This plate closes a quadcopter's hub from above. Datum: its centre, y aft. Four arms bring up eight spigots, 5.95 mm across, 1.3 mm high and tapped M3, at (±64.8, ±17.6) and (±105.3, ±65.9). A hard landing puts up to 2.2 kN sideways on one.

On top stand four M3 masts at (±30, ±22), a radio on M3 screws at (±20, 70 and 90), four dampers with 6 mm necks at (±18, ±47), four clinched canopy posts for 5.4 mm holes at (±96.9, ±55.9) and a taped receiver at (0, -88). Grommets for 11 by 7.4 mm slots pass leads at (±37, ±66) and (66, 50). More leads rise at x ±36 and 66 to 82, near y 0. Speed controllers underneath, at (±59, ±73), need air and access to their plugs.

Inside, the canopy is 259 mm long, 258 across its lobes and 192 at the waist. 150 a year.

The work here is shear in the plate's own plane, so a flat sheet does it: 1.5 mm 6061-T6, laser-cut. The spigots stand 1.3 mm high, so 1.5 mm leaves the screws 0.2 mm of plate to clamp.

The eight spigot holes are reamed to 6 mm after cutting, because shear has to pass with little play: 0.05 mm round a 5.95 mm spigot. At 2.2 kN the bearing pressure on the spigot's 1.1 mm of full diameter is about 340 MPa. That is high, and a drop test must prove it.

The outline follows the canopy about 1.5 mm inside its wall, with a lobe over each arm to reach the outer spigots. Four 44 by 28 mm windows over the speed controllers give air and reach to the plugs. Smaller windows at x ±38 and ±73.5 pass the rising leads. A 40 by 70 mm opening in the middle and a slot at each end take out more metal.

CAD program (CadQuery, mm):

```python
"""Top plate."""

import math
import cadquery as cq

M3_CLEAR = 3.4
SHEET = 1.5


def mirrored(x, y):
    """A point and its images in both middle planes."""
    return [(x, y), (-x, y), (-x, -y), (x, -y)]


def both_sides(*points):
    """Points on the +x side and their images."""
    return [(side * x, y) for x, y in points for side in (1, -1)]


ARM_SPRING_X, ARM_ANGLE = 50, 50
INNER_BOLT_AT, OUTER_BOLT_AT = 23, 86
GROMMET_SLOT = (11, 7.4)
SPIGOT_HOLE = 6


def on_arm(along, across=0):
    """Plan place beside the arm in the +x +y corner; across counts toward the flank."""
    c, s = math.cos(math.radians(ARM_ANGLE)), math.sin(math.radians(ARM_ANGLE))
    return (ARM_SPRING_X + along * c + across * s, along * s - across * c)


NOSE_Y, WAIST_X, LOBE_AT, LOBE_NOSE, LOBE_FLANK = 131.5, 97.5, 115.5, -18.5, 14
CREASE_R = 3
WAIST_AT = (WAIST_X - on_arm(0, LOBE_FLANK)[0]) / math.cos(math.radians(ARM_ANGLE))
HUB_QUARTER = [(*on_arm(WAIST_AT, LOBE_FLANK), 50), (*on_arm(LOBE_AT, LOBE_FLANK), 11), (*on_arm(LOBE_AT, LOBE_NOSE), CREASE_R)]
PLATE_INSET = 3
POST_AT = 73
POST_D = 5.4
HARNESS_X, COAX_Y = 66, 50
LEAD_SOCKET_X = 36.3
SIGNAL_HOLE = (37, 66)
DAMPER_NECK = 6
FC_DAMPERS = mirrored(18, 47)
MASTS = mirrored(30, 22)
RADIO_Y = 80
RADIO_SCREW = (20, 10)


def rounded(corners, inset=0.0):
    """The sheet inside anticlockwise corners (x, y, radius), set in from them by inset."""
    points, radii = [], []
    for before, corner, after in zip(corners[-1:] + corners, corners, corners[1:] + corners[:1]):
        here = cq.Vector(*corner[:2])
        a = (here - cq.Vector(*before[:2])).normalized()
        b = (cq.Vector(*after[:2]) - here).normalized()
        point = here + cq.Vector(-a.y - b.y, a.x + b.x) * (inset / (1 + a.dot(b)))
        points.append((point.x, point.y))
        radii.append(max(corner[2] - math.copysign(inset, a.cross(b).z), 0))
    sheet = cq.Workplane("XY").polyline(points).close().extrude(SHEET)
    for (x, y), radius in zip(points, radii):
        if radius:
            sheet = sheet.edges(cq.selectors.NearestToPointSelector((x, y, SHEET / 2))).fillet(radius)
    return sheet


def symmetric(half):
    """Corners of the +x side, from -y to +y, and their images."""
    return half + [(-x, y, r) for x, y, r in reversed(half) if x]


def hub_outline(inset):
    """Plan of the canopy: pointed nose and tail, a lobe over each arm, hollow flanks."""
    front = [(x, -y, r) for x, y, r in reversed(HUB_QUARTER)]
    return rounded(symmetric([(0, -NOSE_Y, CREASE_R), *front, *HUB_QUARTER, (0, NOSE_Y, CREASE_R)]), inset)


def windows(width, height, radius, places):
    """Cutters for round-cornered openings centred on the places."""
    return cq.Workplane("XY").pushPoints(places).rect(width, height).extrude(SHEET).edges("|Z").fillet(radius)


INNER_BOLTS, OUTER_BOLTS = mirrored(*on_arm(INNER_BOLT_AT)), mirrored(*on_arm(OUTER_BOLT_AT))
POSTS = mirrored(*on_arm(POST_AT))
RADIO_SCREWS = [(x, RADIO_Y + y) for x, y in mirrored(*RADIO_SCREW)]

plate = (
    hub_outline(PLATE_INSET)
    .pushPoints(INNER_BOLTS + OUTER_BOLTS)
    .circle(SPIGOT_HOLE / 2)
    .cutBlind(SHEET)
    .pushPoints(MASTS + RADIO_SCREWS)
    .circle(M3_CLEAR / 2)
    .cutBlind(SHEET)
    .pushPoints(POSTS)
    .circle(POST_D / 2)
    .cutBlind(SHEET)
    .pushPoints(FC_DAMPERS)
    .circle(DAMPER_NECK / 2)
    .cutBlind(SHEET)
    .pushPoints(mirrored(*SIGNAL_HOLE) + [(HARNESS_X, COAX_Y)])
    .slot2D(*GROMMET_SLOT, angle=90)
    .cutBlind(SHEET)
    .cut(windows(20, 28, 4, both_sides((LEAD_SOCKET_X + 2, 0))))
    .cut(windows(24, 16, 4, both_sides((HARNESS_X + 7.5, 0))))
    .cut(windows(44, 28, 8, mirrored(67, 81)))  # air over the speed controllers, and a way to their plugs
    .pushPoints([(0, 108), (0, -108)])
    .slot2D(56, 14)
    .cutBlind(SHEET)
    .cut(windows(40, 70, 6, [(0, 0)]))
)

result = plate
```
